On top of a probe column a small belt joins the motor to the lead screw. This cap covers it and finishes the column. Datum: z = 0 at the column's top, x from the arm's middle, y from the column's middle.

- It stands on the column (x = 25 to 48.5) and the motor cover (from x = -19), both y = ±25, and should be flush with them.
- Inside stands a 6 mm motor plate: x = -16.8 to 46.3, y = -22.8 to 23, corner radius 5.2. M3 threads in its rear edge at x = 1 and 21, z = 3.
- Pulleys 13 mm across turn at (38, -12) and (0.9, 0). The tallest shaft ends at z = 22.
- It keeps fingers and splashes off the belt, and comes off for service.
- No load but a hand's touch. 250 a year; no money for tooling.

With no tooling money this is a hollowed block and not a moulding. White acetal mills cleanly, needs no paint and stands dilute splashes.

The outside, 67.5 x 50 mm with 2 mm corners, follows column and motor cover. It is 26 mm high. With a 2.5 mm roof the hollow is 23.5 mm deep and clears the tallest shaft by 1.5 mm. The walls are 2 mm. That leaves 0.2 mm to the motor plate in front and at both sides, while the rear wall lies against the plate's edge, where the screws pull it tight. The plate thus locates the cap.

The hollow's corners have a radius of 5.2 mm, like the plate's, so a 10 mm cutter reaches the full depth. Two 3.2 mm holes in the rear wall take the M3 screws, out of sight from the front. A 1 mm chamfer runs round the top.

The model, in build123d:

```python
"""Z cap."""

from build123d import *

REAR = (0, 1, 0)
EASED = 1
COLUMN_D = 50
COLUMN_RIGHT = 46
SLOT_COVER_T = 2.5
Z_PLATE_T = 6
Z_CAP_H, Z_CAP_T, Z_CAP_ROOF, Z_CAP_SCREW_X = 26, 2, 2.5, (1, 21)
Z_COVER_LEFT = -19


def facing(point, way):
    """A place at the point whose z looks along way."""
    return Location(Plane(point, x_dir=(0, 1, 0) if way[0] else (1, 0, 0), z_dir=way))


def panel(u0, u1, v0, v1, r=0, mode=Mode.ADD):
    with Locations(((u0 + u1) / 2, (v0 + v1) / 2)):
        RectangleRounded(u1 - u0, v1 - v0, r, mode=mode) if r else Rectangle(u1 - u0, v1 - v0, mode=mode)


def rod(d, z0, z1, mode=Mode.ADD):
    with Locations((0, 0, (z0 + z1) / 2)):
        Cylinder(d / 2, abs(z1 - z0), mode=mode)


def holes(points, way, d, depth, lead=0):
    """Holes into the face that looks along way, with a 90 degree lead-in or countersink."""
    with Locations(*[facing(p, way) for p in points]):
        rod(d, -depth, 0, Mode.SUBTRACT)
        if lead:
            Cone(d / 2, d / 2 + lead, lead, align=(Align.CENTER, Align.CENTER, Align.MAX), mode=Mode.SUBTRACT)


right, y = COLUMN_RIGHT + SLOT_COVER_T, COLUMN_D / 2
with BuildPart() as cap:
    with BuildSketch():
        panel(Z_COVER_LEFT, right, -y, y, 2)
    extrude(amount=Z_CAP_H)
    chamfer(cap.edges().group_by(Axis.Z)[-1], EASED)
    with BuildSketch():
        panel(Z_COVER_LEFT + Z_CAP_T, right - Z_CAP_T, Z_CAP_T - y, y - Z_CAP_T, 5.2)
    extrude(amount=Z_CAP_H - Z_CAP_ROOF, mode=Mode.SUBTRACT)
    holes([(x, y, Z_PLATE_T / 2) for x in Z_CAP_SCREW_X], REAR, 3.2, Z_CAP_T)

result = cap.part
```
